Limit switches on a motorized stage don't all trip at the same point; they scatter by about 0.8 mm. Design the carrier that lets a fitter move one switch toward or away from its cam by 1.5 mm and then lock it. It lies in a milled pocket 26.2 mm wide and 2.5 mm deep, with 2.5 mm corners, which guides it across that width. The pocket's floor has two M2 threads 20 mm apart, centred on the switch. The pocket's wall toward the cam is 6 mm from the line through these threads, and the opposite side is open. The switch is 12.8 mm long and has two through holes 6.5 mm apart for M1.6 screws. Its underside must be level with the surface round the pocket. The only load is the roller's light push, indoors and dry. Four go into each product, 400 a year.

The pocket does the guiding, so this can be a simple flat piece, 26 × 9 × 2.5 mm. It fills the pocket's depth, which brings the switch level with the surface outside. With 0.1 mm of play at each end it slides without turning much. The 2.5 mm corners match those that the cutter leaves in the pocket.

I mill it from 6061-T6, because the switch's M1.6 screws need a thread: 2.5 mm is about seven turns. The two slots are 2.4 mm wide and 5.4 mm long, so an M2 screw can shift 1.5 mm either way. That covers the 0.8 mm scatter with room to spare. Each slot leaves 1.8 mm of metal at its ends. They lie 10 mm from the centre, so 5 mm washers clear the switch's body by about 1 mm.

CAD program (OpenSCAD, mm):

```openscad
// Switch sled.

$fn = 96;

CLEAR_2 = 2.4;  // clearance hole of an M2 screw
SWITCH_HOLES = [-3.25, 3.25];
SWITCH_HOLE_D = 1.6;

// a switch's sled sets it toward the cam
SLED_L = 26;
SLED_W = 9;
SLED_T = 2.5;
SLED_R = 2.5;
SLED_SET = 1.5;
SLED_SLOTS = [-10, 10];
SLED_SLOT_L = CLEAR_2 + 2 * SLED_SET;

eps = 0.01;

module rounded(size, radius) {
    offset(r = radius)
        offset(delta = -radius)
            square(size, center = true);
}

// A slot along y, by its overall length
module slot(length, width) {
    hull()
        for (y = [-1, 1] * (length - width) / 2)
            translate([0, y])
                circle(d = width);
}

module sled() {
    difference() {
        translate([0, 0, -SLED_T])
            linear_extrude(SLED_T)
                rounded([SLED_L, SLED_W], SLED_R);

        translate([0, 0, -SLED_T - eps])
            linear_extrude(SLED_T + 2 * eps) {
                for (x = SLED_SLOTS)
                    translate([x, 0])
                        slot(SLED_SLOT_L, CLEAR_2);
                for (x = SWITCH_HOLES)
                    translate([x, 0])
                        circle(d = SWITCH_HOLE_D);
            }
    }
}

sled();
```
